Users of an underwater vehicle want to add a lamp or probe of their own at its front corners. A small steel shelf holds it, and this part fixes the shelf to the vehicle's leg.

- The leg is a painted aluminium tube, 34.9 mm across, and is straight down to 57 mm below the datum, where it begins to bend away from this part. It must not be drilled.
- One worm-drive band clip, 12 mm wide, goes round leg and part. Its middle is the datum.
- The shelf is 3 mm stainless plate. It is welded on square to the leg, 32 mm below the datum.
- The load is 10 N downward, 50 mm out from the part, which includes a snatch when the vehicle is hoisted.
- Crews handle it with wet hands, in seawater.
- Make 24 a year.

A flat strip under the clip is enough. I cut it by laser from 3.04 mm sheet in 316, which welds to the shelf and needs no paint. Against bare aluminium, though, it makes the leg corrode in seawater, and the clip can press it through the paint. So the leg is first wrapped in vinyl tape wherever strip or clip touches it.

The load tries to tip the shelf outward and down. The clip holds the top of the strip in, and below the shelf the strip presses on the leg. It runs 72 mm down from the clip's middle, past the end of the leg's straight part at 57 mm, and that lever keeps the press to about 9 N. Upward it runs 12 mm, which leaves 6 mm showing above the band.

It is 18 mm wide. The bending at the shelf is at most 10 N × 50 mm = 500 N mm, on a section modulus of 18 × 3.04² / 6 = 27.7 mm³, of which the broken edges take 0.6. That is 18 MPa, a small part of what 316 bears.

The corners are rounded to 4 mm for hands. That alone is not enough: the laser leaves the edges of both faces sharp, and they could cut a wet hand. So they are all broken by 0.5 mm, with a file, before the strip is welded.

The model, in build123d:

```python
"""Bracket strip."""

import functools
from build123d import *

bracket_thick = 3.04
strip_width = 18
strip_length = 84
edge_break = 0.5  # all round both faces, where the laser leaves it sharp


def mirrored(half):
    """A whole outline from its right half, which is listed from the bottom up."""
    return [*half, *((-x, y) for x, y in half[::-1] if x)]


def flat_piece(outline, thickness):
    with BuildPart() as part:
        extrude(outline, thickness, dir=(0, 0, 1))
    return part.part


def pierced(points, r, holes, windows=()):
    """A plate's outline with round corners, round holes {diameter: places} and windows."""
    with BuildSketch() as outline:
        add(Face(Wire.make_polygon(points)))
        fillet(outline.vertices(), r)
        for d, spots in holes.items():
            with Locations(spots):
                Circle(d / 2, mode=Mode.SUBTRACT)
        for window in windows:
            add(pierced(window, 8, {}), mode=Mode.SUBTRACT)
    return outline.sketch


@functools.cache
def make_bracket_strip():
    """Its edges are broken for wet hands, before it is welded."""
    with BuildPart() as part:
        add(flat_piece(pierced(mirrored([(strip_width / 2, 12 - strip_length), (strip_width / 2, 12)]), 4, {}), bracket_thick))
        chamfer(part.faces().filter_by(Axis.Z).edges(), edge_break)
    return part.part


result = make_bracket_strip()
```
